Five upright busbars stand on a facing pair of these insulators, which also keep them apart in a short circuit. Measure x from the bars' mid-plane and y along the row.

The bars are 5 mm thick, at y = -50, -25, 0, 25 and 55, the last being earth. Each is 40 mm wide, notched to 34 mm over a height of 12.3 mm, and weighs 0.93 kg. The part is screwed to a 2 mm thick metal carrier whose face is at x = 38, by two 4.2 x 13 mm tapping screws at y = ±37.5. Earthed rails stand at y = ±65, from x = 26.5. The opposite insulator begins at x = -0.5.

A fault pushes each live bar sideways with 470 N on this part, and the earth bar with 140 N. Creepage from live metal must be 12 mm or more. Quantity: 3,000 a year.

The part has to insulate, stay stiff when warm and carry a shock load, which suits BMC. At 3,000 a year a compression mould is worth having.

It is a comb 12 mm thick, so it enters the 12.3 mm notches with 0.3 mm to spare. The slots end at x = 17.5. Each bar's shoulders, at x = 20, therefore rest on it by nearly 2.5 mm. The slots are 5.4 mm wide, 0.4 mm more than the bars.

The outer tooth beside the first live bar is 11.9 mm thick. With 470 N at mid-length, 8.5 mm from the root, it sees about 14 MPa. Creepage from that bar's shoulder to the rail is about 13.5 mm.

The sides have 1° of draft both ways from the middle, and the tips are rounded to 2 mm. The back is square to bear flat on the carrier. Its two pilot holes, 3.6 mm wide and 12 mm deep, need a slide in the mould.

The model, in CadQuery:

```python
"""Anchor comb."""

import cadquery as cq

DEPTH = 190
BOSS_X = 38
RAIL_DEPTH = 30
PLAY = 0.4
BAR_WIDTH = 40
BAR_THICK = 5
BAR_PITCH = 25
EARTH_KEY = 5  # the earth bar stands this much beyond the regular pitch
LIVE_Y, EARTH_Y = [i * BAR_PITCH for i in (-2, -1, 0, 1)], 2 * BAR_PITCH + EARTH_KEY
COMB_THICK, COMB_TIP, COMB_DRAFT = 12, 0.5, 1
COMB_SCREW_Y, COMB_PILOT, COMB_PILOT_DEPTH = 37.5, 3.6, 12
NOTCH_DEPTH = 3
NOTCH_RADIUS = 0.5
span = BAR_WIDTH - 2 * (NOTCH_DEPTH - NOTCH_RADIUS)
skin = 0

outline = (
    cq.Sketch()
    .push([(COMB_TIP + BOSS_X / 2, 0)])
    .rect(BOSS_X, DEPTH - 2 * RAIL_DEPTH - 2 * PLAY)
    .reset()
    .push([(0, y) for y in LIVE_Y])  # slots
    .rect(span + 2 * skin, BAR_THICK + PLAY + 2 * skin, mode="s")
    .reset()
    .push([(0, EARTH_Y)])
    .rect(span, BAR_THICK + PLAY, mode="s")
    .reset()
    .vertices("<X")
    .fillet(2)
    .reset()
)

back = cq.Workplane("YZ", origin=(BOSS_X, 0, 0))

comb = (
    cq.Workplane("XY")
    .placeSketch(outline)
    .extrude(COMB_THICK / 2, taper=COMB_DRAFT)
    .mirror("XY", union=True)
    .cut(back.rect(DEPTH, 2 * COMB_THICK).extrude(BOSS_X))
    .copyWorkplane(back)
    .pushPoints([(-COMB_SCREW_Y, 0), (COMB_SCREW_Y, 0)])
    .hole(COMB_PILOT, COMB_PILOT_DEPTH)
)

result = comb
```
